A navigation scanner sits on the head of a truck's sensor tower and must be levelled there. The datum is the scanner's axis, at the underside of the tower's top plate. That plate is 114 mm wide and 4 mm thick; its front edge is 54 mm ahead of the axis. The scanner's levelling plate rests 26 mm above the datum and is held by three M3 screws: two 35 mm to the sides and 12 mm forward, one 36 mm back. A 6 mm lead drops down the axis. In front, a camera housing 84 mm wide attaches 60 mm ahead of the axis, from 3 mm above the datum to 52 mm below. The camera's 4 mm lead passes into the tower 10 mm below the datum. Make 300 a year.

A folded hood gives the scanner its raised seat and the camera housing its wall in one piece. It is laser-cut and folded from 3 mm S235, which gives the M3 screws six turns of thread and is easy to weld.

The sides are 114 mm apart inside, so they embrace the tower's top plate, and they reach 26 mm down to its underside for the weld. The front flange is deeper, at 43 mm. It ends 17 mm below the datum and so overlaps the camera housing by 20 mm, enough to weld it on.

A slot 16 mm wide, open at the bottom of that flange, lets the camera's lead through without threading. A 24 mm hole on the axis passes the scanner's lead. The back stays open, 58 mm behind the axis, which saves a bend.

The part in FreeCAD (millimetres):

```python
"""Tower cap.

The origin lies on the cap's top, 26 mm above the brief's datum and 132 mm ahead of the scanner's axis; y runs backward.
TOWER_TOP, CAP_TOP and CAMERA_LEAD_Z are heights above the floor.
"""

import math
import FreeCAD as App
import Part
from FreeCAD import Vector

TOWER_TOP = 1794
CROWN_HALF = 57
CAP_TOP, CAP_Y, CAP_T, CAP_FRONT = 1820, (72, 190), 3, 43
LIDAR_Y = 132
LEVEL_SCREWS = [(-35, -12), (35, -12), (0, 36)]


def polar(r, angle):
    return r * math.cos(math.radians(angle)), r * math.sin(math.radians(angle))


def fold(a, b, t, r, length):
    """Folds a flange down on the edge a to b of a sheet's underside, left of that edge.

    The length is the straight part after the bend.
    """
    start, end = Vector(*a), Vector(*b)
    along = end - start
    out = along.cross(Vector(0, 0, 1)).normalize()

    def point(u, v):
        return start + out * u + Vector(0, 0, v - r)  # from the bend's centre

    section = Part.Wire([
        Part.Arc(point(0, r), point(*polar(r, 45)), point(r, 0)).toShape(),
        Part.makeLine(point(r, 0), point(r, -length)),
        Part.makeLine(point(r, -length), point(r + t, -length)),
        Part.makeLine(point(r + t, -length), point(r + t, 0)),
        Part.Arc(point(r + t, 0), point(*polar(r + t, 45)), point(0, r + t)).toShape(),
        Part.makeLine(point(0, r + t), point(0, r)),
    ])
    return Part.Face(section).extrude(along)


CAMERA_LEAD_Z = 1784

half, front, top = CROWN_HALF - CAP_T, CAP_Y[0] + 2 * CAP_T, -CAP_T
cap = Part.makeBox(2 * half, CAP_Y[1] - front, CAP_T, Vector(-half, front, top))
holes = [Part.makeCylinder(12, CAP_T, Vector(0, LIDAR_Y, top))]
for x, y in LEVEL_SCREWS:
    holes.append(Part.makeCylinder(1.5, CAP_T, Vector(x, LIDAR_Y + y, top)))
cap = cap.cut(holes)

flanges = []
for a, b in [((half, front + 1, top), (half, CAP_Y[1], top)), ((-half, CAP_Y[1], top), (-half, front + 1, top))]:
    flanges.append(fold(a, b, CAP_T, CAP_T, CAP_TOP - TOWER_TOP - 2 * CAP_T))
flanges.append(fold((1 - half, front, top), (half - 1, front, top), CAP_T, CAP_T, CAP_FRONT - 2 * CAP_T))
cap = cap.fuse(flanges).removeSplitter()

# notch for the camera's lead
lead_z = CAMERA_LEAD_Z - CAP_TOP
notch = Part.makeCylinder(8, CAP_T, Vector(0, CAP_Y[0], lead_z), Vector(0, 1, 0))
notch = notch.fuse(Part.makeBox(16, CAP_T, 20, Vector(-8, CAP_Y[0], lead_z - 20))).removeSplitter()
cap = cap.cut(notch).removeSplitter()

result = cap
Part.show(result)
```
